- Steers a drone from the rear of its upper fin.
- Datum: the hinge line, which leans 48.5° aft. The fin's root and the cap above it are horizontal, 150 mm apart in height.
- The fin's rear edge is a round cove of 6.7 mm radius about the hinge.
- Below, a 5 mm driven shaft reaches 22 mm into the rudder. Above, a 5 mm pin does the same.
- Motion: ±25°.
- Air load: 575 Pa in the propeller's wash. The servo can give 2 N m at its peak.
- The cap's trailing edge lies 45 mm aft of the hinge line, measured square to it.
- Rain and sun. 60 a year.

At 575 Pa a rudder 218 mm long and 45 mm deep carries 5.7 N, or 0.13 N m at the hinge, so lightness matters more than strength. I print it in PA12 powder as a hollow wedge with walls of about 1 mm. The nose has a radius of 6 mm and turns in the cove with 0.7 mm of clearance. The trailing edge is 1.2 mm thick, and solid over its last 9 mm. A 5.2 mm bore runs the whole length, so shaft and pin are bonded on one line. If the servo stalls at 2 N m, the shaft's 22 mm of bond sees about 2.3 MPa. Both ends are cut parallel to the fin's root and cap, with a 2.6 mm gap at each.

CAD program (build123d, mm):

```python
"""Upper rudder."""

import math
from collections import namedtuple
from functools import cache
from build123d import *

Fin = namedtuple("Fin", "y z down sweep height cap root tip root_t tip_t spar_d spar_ahead spar_in float")
UPPER_FIN = Fin(1302, -34, False, 48.5, 150, 33, 182, 106, 22, 16, 10, 70, 42, 0)  # hinge at the root; chords ahead of the hinge
RUDDER_R = 6
RUDDER_CHORD = 45
RUDDER_GAP = 2.6
RUDDER_PIN = 5


def sin(angle):
    return math.sin(math.radians(angle))


def cos(angle):
    return math.cos(math.radians(angle))


def block(x=(-500, 500), y=(-1100, 1700), z=(-600, 600)):
    return Solid.make_box(x[1] - x[0], y[1] - y[0], z[1] - z[0], Plane((x[0], y[0], z[0])))


def outline(points, radius=0):
    """A flat face on XY through points, its corners rounded."""
    with BuildSketch() as sketch:
        with BuildLine():
            Polyline(*points, close=True)
        make_face()
        if radius:
            fillet(sketch.vertices(), radius)
    return sketch.face()


def both_sides(points):
    return [*points, *((-x, y) for x, y in reversed(points))]


def hinge_of(fin):
    """Z runs along the hinge, in the fin's coordinates."""
    return Rot(-fin.sweep, 0, 0)


@cache
def make_rudder(fin):
    """Z is its hinge."""
    def section(r, chord, edge):
        return [(r * cos(7), r * sin(7)), (edge, chord), (-edge, chord), (-r * cos(7), r * sin(7))]

    with BuildPart() as part:
        with BuildSketch(Plane.XY.offset(-60)):
            Circle(RUDDER_R)
            add(outline(section(RUDDER_R, RUDDER_CHORD, 0.6)))
            Circle(RUDDER_PIN / 2 + 0.1, mode=Mode.SUBTRACT)
            add(outline(both_sides([(4.4, 5), (0.6, RUDDER_CHORD - 9)])), mode=Mode.SUBTRACT)
        extrude(amount=3 * fin.height)
        add(hinge_of(fin).inverse() * block(z=(RUDDER_GAP, fin.height - RUDDER_GAP - fin.float)), mode=Mode.INTERSECT)
    return part.part


result = make_rudder(UPPER_FIN)
```
